- Roof of a camera pod on a robot's head: it shades the pod and closes the opening in its top.
- Datum: the pod's tilt axis; x forward, z up.
- Pod: x -48 to 47, 64 wide, top face at z 42, upper edges rounded to 8.
- Opening: 80 x 38, centred at x 0. Foam round it, 88 x 45 outside and 3 thick, stands 1 mm proud and must be pressed flush.
- Threads for M3 in the pod's outer side: x -36 and 24, z 26.
- The pod tilts past the head, which is 3 mm from its inner side.
- The lens looks out of the front and must stay clear below z 14.
- Sun, rain, -20 to +45 °C; no load but the foam.
- 150 a year.

A bent channel does both jobs with one piece. I use 2 mm 5052, which bends without cracking and does not rust, laser-cut and coated white to throw back the sun.

The inside is 64 wide with an 8 mm bend radius, so the shield sits on the pod like a saddle and its flat top, 48 wide, covers the foam.

It is 117 long. It overhangs the pod by 8 in front, as a peak over the lens, and by 14 behind. The sides come down to z 14, and their lower corners are rounded to 6.

Two screws go into the outer side, through 3.4 mm holes. On the inner side the 2 mm sheet leaves only 1 mm to the head, so a raised screw head would hit it as the pod tilts. There two more 3.4 mm holes, at the same x and z, are countersunk to 6.8. Countersunk M3 heads are 1.9 deep and lie within the sheet, so the 1 mm to the head stays.

The inner screws are there for the foam. Squeezed by a third, at about 0.05 N/mm2, its 920 mm2 push up with some 46 N. Held on the outer side alone, the top would bend up by about 0.4 mm along the inner side, where rain may get in. Held on both sides, it stays flush within 0.05 mm, even with all 46 N in the middle of its 66 mm span: 46 x 66^3 / (48 x 70 000 x 78), where 78 mm4 is 117 x 2^3 / 12.

I ask the pod's designer for two M3 threads in the inner side as well, at x -36 and 24, z 26: inserts 4 long, in blind holes 6.5 deep. The countersunk screws, M3 x 6, go in before the pod is hung beside the head, and the pod must come off again before the shield does.

The model, in build123d:

```python
"""Left sun shield. Lies top down: z runs down from its top face, which is 44 above the tilt axis. Both flanks are screwed to the pod; the outer one is on -y."""

import math
from typing import NamedTuple
from build123d import *

SIDES = (1, -1)  # left, right
POD_Y = (53, 117)
POD_Z = (-43, 42)
SHIELD_X, SHIELD_T, SHIELD_R, SHIELD_LOW, SHIELD_SCREW_X, SHIELD_SCREW_Z = (-62, 55), 2, 8, 14, (-36, 24), 26


def outline(*corners, on=Plane.XY):
    """A sketch through corners (u, v). A third number rounds that corner or, if negative, chamfers it."""
    points, runs = [Vector(c[0], c[1]) for c in corners], []
    for k, corner in enumerate(corners):
        here, size = points[k], corner[2] if len(corner) > 2 else 0
        a, b = (points[k - 1] - here).normalized(), (points[(k + 1) % len(points)] - here).normalized()
        half = math.acos(a.dot(b)) / 2
        back = size / math.tan(half) if size > 0 else -size
        middle = [here + (a + b).normalized() * (size / math.sin(half) - size)] if size > 0 else []
        runs.append([here + a * back, *middle, here + b * back] if size else [here])
    edges = []
    for run, after in zip(runs, runs[1:] + runs[:1]):
        if len(run) > 1:
            edges.append(Edge.make_three_point_arc(*run) if len(run) == 3 else Edge.make_line(*run))
        if (after[0] - run[-1]).length > 1e-6:
            edges.append(Edge.make_line(run[-1], after[0]))
    face = Face(Wire(edges))
    return on * (face if face.normal_at().Z > 0 else -face)


def section(*corners):
    """Half the section of a round piece, as (diameter, z)."""
    return outline(*[(c[0] / 2, *c[1:]) for c in corners], on=Plane.XZ)


def strip(points, thickness, radius, on):
    """The section of a sheet that is bent square at each of the points on its middle line."""
    ways = [(Vector(b) - Vector(a)).normalized() for a, b in zip(points, points[1:])]
    sides = []
    for side in SIDES:
        row = []
        for k, point in enumerate(points):
            near = ways[max(k - 1, 0):k + 1]
            at = Vector(point) + sum((Vector(-w.Y, w.X) for w in near), Vector()) * (side * thickness / 2)
            row.append((at.X, at.Y, 0 if len(near) == 1 else radius + thickness * (side * near[0].cross(near[1]).Z < 0)))
        sides += row[::side]
    return outline(*sides, on=on)


def facing(at, way, x_dir=None):
    """The place at a point whose z points that way."""
    return Plane(at, x_dir=x_dir, z_dir=way).location


def minus(way):
    return tuple(-Vector(way))


PITCH = {2: 0.4, 3: 0.5, 4: 0.7, 5: 0.8, 6: 1, 8: 1.25, 12: 1.75}
CLEAR = {2: 2.4, 3: 3.4, 4: 4.5, 5: 5.5, 6: 6.6, 8: 9}
SINK = {3: 6.8, 4: 9}  # for ISO 10642 heads


class Bore(NamedTuple):
    """A drilled hole; depth is that of its full diameter."""
    at: tuple
    along: tuple
    d: float
    depth: float
    thread: float = 0
    sink: float = 0
    reamed: bool = False


def holes(bores):
    """Drills, taps and countersinks the piece that is being built."""
    for d, depth, thread, sink in sorted({(b.d, b.depth, b.thread, b.sink) for b in bores}):
        core = d - PITCH[d] if thread else d
        mouth = [(sink + 1, 0.5), (d, (d - sink) / 2)] if sink else [(d, 0.5)]
        step = [(d, -thread), (core, -thread)] if 0 < thread < depth - 0.01 else []
        shape = section((0, 0.5), *mouth, *step, (core if step else d, -depth), (0, -depth - 0.3 * core))
        with Locations(*[facing(b.at, minus(b.along)) for b in bores if (b.d, b.depth, b.thread, b.sink) == (d, depth, thread, sink)]):
            add(Solid.revolve(shape, 360, Axis.Z), mode=Mode.SUBTRACT)


SHIELD_HALF = (POD_Y[1] - POD_Y[0] + SHIELD_T) / 2


def shield_holes(side):
    """Plain in the outer flank, and countersunk in the inner one, which passes the head at 1 mm."""
    return [Bore((x, -way * (SHIELD_HALF + SHIELD_T / 2), POD_Z[1] + SHIELD_T - SHIELD_SCREW_Z), (0, way, 0), CLEAR[3], 3, sink=sink)
            for way, sink in ((side, 0), (-side, SINK[3])) for x in SHIELD_SCREW_X]


side = 1

half, leg = SHIELD_HALF, POD_Z[1] + SHIELD_T - SHIELD_LOW
with BuildPart() as shield:
    extrude(strip([(-half, leg), (-half, SHIELD_T / 2), (half, SHIELD_T / 2), (half, leg)], SHIELD_T, SHIELD_R, Plane.YZ.offset(SHIELD_X[0])), SHIELD_X[1] - SHIELD_X[0])
    fillet(shield.edges().group_by(Axis.Z)[-1].filter_by(Axis.Y), 6)
    holes(shield_holes(side))

result = shield.part
```
